Above each sprung castor of a pallet truck we need an abutment for the spring. Measure from the truck's upright wall, on the castor's centre plane; the abutment's underside is 189 mm above the floor.

A coil spring of 42 mm outside diameter and a 25 mm rubber buffer press up against it, centred 38 mm in front of the wall. A shoulder screw, 10 mm thick with a 16 mm head, passes through and hangs from the top face to limit the droop. As the axle swings, the screw shifts here by 3 mm forward and 5 mm back. A U-shaped sheet guard, 69 mm wide, 82 mm deep and with 6 mm outer corners, stands below and can support the edges; its inner leg stops 32 mm short of the wall. Allow 3.4 kN upward, the castor's full rating, for a hard knock. Yearly need: 600.

A flat plate does this job, as the wall and the guard can hold it along its edges. I make it 69 × 82 mm, flush with the guard, with the same 6 mm corners so that a weld can run round.

The screw needs room fore and aft but not sideways, so its hole is a slot of 22 × 11 mm. I centre it 37 mm from the wall, 1 mm behind the screw. That gives 5 mm forward for the 3 needed and 7 mm back for the 5. The 16 mm head still bears on both sides of the 11 mm width.

Thickness is 10 mm. Taken as a simple strip across the guard, 3.4 kN × 69 / 4 is 59 N·m. The 60 mm of plate left beside the slot has 1,000 mm³, so it sees about 59 MPa. S235 is enough, and a laser cuts it complete.

The part in CadQuery (millimetres):

```python
"""Castor bracket. The spring and the buffer bear under it, and the droop screw's head on top."""

import cadquery as cq

CASTOR_AT = (335, -38)
DROOP_SCREW = (10, 16, 8, 13)
BRACKET_T = 10
CASTOR_HOOD = (69, 82)
CASTOR_HOOD_T = 3


wide, deep = CASTOR_HOOD
slot = (
    cq.Workplane("XY")
    .center(0, CASTOR_AT[1] + 1)
    .slot2D(22, DROOP_SCREW[0] + 1, 90)
    .extrude(BRACKET_T)
)
bracket = (
    cq.Workplane("XY")
    .center(0, -deep / 2)
    .rect(wide, deep)
    .extrude(BRACKET_T)
    .faces("<Y")
    .edges("|Z")
    .fillet(2 * CASTOR_HOOD_T)
    .cut(slot)
)

result = bracket
```
